Three small gear trains in a toy each use two of the same intermediate gear, so 600,000 are needed a year.
- Teeth: module 0.5 mm, 20° pressure angle.
- It is driven by an 8-tooth pinion, shifted outward by 0.4 module, at 10 mm between centres.
- It drives a wheel of 30, 32 or 50 teeth, shifted inward by 0.4 module, at 9.5, 10 or 14.5 mm.
- It turns on a fixed 2 mm steel pin, at up to about 1,900 rpm under load.
- Successive gears in a train are stacked 2.8 mm apart along their pins. Each has 5.8 to 5.9 mm between the faces that hold it.
- The worst tooth load is 11 N on the driving side, for half a second when the toy is held still.
- Light grease, no upkeep.

The centre distances set the teeth: 32 on the driven wheel and 8 on the driving pinion, a 4:1 step. Moulding both as one piece in acetal means that no joint has to carry torque, and acetal runs on a steel pin with little grease.

An 8-tooth pinion would be badly undercut at standard proportions. It is shifted outward by 0.4 module and the wheel inward by the same, so the centres stay standard. The pinion's root is then 3.15 mm across, which leaves 0.5 mm of wall round the 2.15 mm bore.

The wheel is 2.5 mm thick, so stacked gears stand 0.3 mm apart. Their end play can close that gap; the greased faces then rub only lightly, as spur teeth give no end thrust. The pinion is 3 mm long and covers the full face of the next wheel. At 11 N the tooth sees about 11 / (2.5 × 0.5 × 0.28) = 31 MPa, taking 0.28 as its form factor; acetal stands about twice that. The total length of 5.5 mm leaves 0.3 to 0.4 mm of end play.

CAD program (CadQuery, mm):

```python
"""Double gear."""

import math
import cadquery as cq


def polar(at, radius, degrees):
    return at[0] + radius * math.cos(math.radians(degrees)), at[1] + radius * math.sin(math.radians(degrees))


PIN_FREE = 2.15
MODULE = 0.5
SHIFT = 0.4
BACKLASH = 0.1
FACE = 2.5
PINION_TEETH = 8
WHEEL_TEETH = 32
DOUBLE_L = 5.5


def toothed(teeth, z0, z1):
    """An involute spur gear with a tooth on +X."""
    shift, addendum = (SHIFT, 0.8) if teeth == PINION_TEETH else (-SHIFT, 1.1)
    pitch, alpha = MODULE * teeth / 2, math.radians(20)
    base, tip, root = pitch * math.cos(alpha), pitch + MODULE * (addendum + shift), pitch - MODULE * (1.25 - shift)
    middle = (base + tip) / 2

    def involute(angle):
        return math.tan(angle) - angle

    def half(r):
        thickness = (math.pi / 2 + 2 * shift * math.tan(alpha) - BACKLASH / 2 / MODULE) / teeth
        return thickness + involute(alpha) - involute(math.acos(min(base / r, 1)))

    def spot(r, k, side):
        return polar((0, 0), r, 360 * k / teeth + side * math.degrees(half(r)))

    profile = cq.Workplane("XY", origin=(0, 0, z0))
    for k in range(teeth):
        start = spot(root, k, -1)
        profile = profile.lineTo(*start) if k else profile.moveTo(*start)
        profile = (
            profile.lineTo(*spot(base, k, -1))
            .threePointArc(spot(middle, k, -1), spot(tip, k, -1))
            .lineTo(*spot(tip, k, 1))
            .threePointArc(spot(middle, k, 1), spot(base, k, 1))
            .lineTo(*spot(root, k, 1))
        )
    return profile.close().extrude(z1 - z0)


def bore(d, z0, z1, lead=0.15):
    """A hole with a lead-in at z0."""
    return (
        cq.Workplane("XZ")
        .polyline([
            (0, z0 - 1),
            (d / 2 + lead, z0 - 1),
            (d / 2 + lead, z0),
            (d / 2, z0 + 2 * lead),
            (d / 2, z1),
            (0, z1),
        ])
        .close()
        .revolve(360, (0, 0, 0), (0, 1, 0))
    )


gear = (
    toothed(WHEEL_TEETH, 0, FACE)
    .union(toothed(PINION_TEETH, FACE, DOUBLE_L))
    .cut(bore(PIN_FREE, 0, DOUBLE_L + 1))
)

result = gear
```
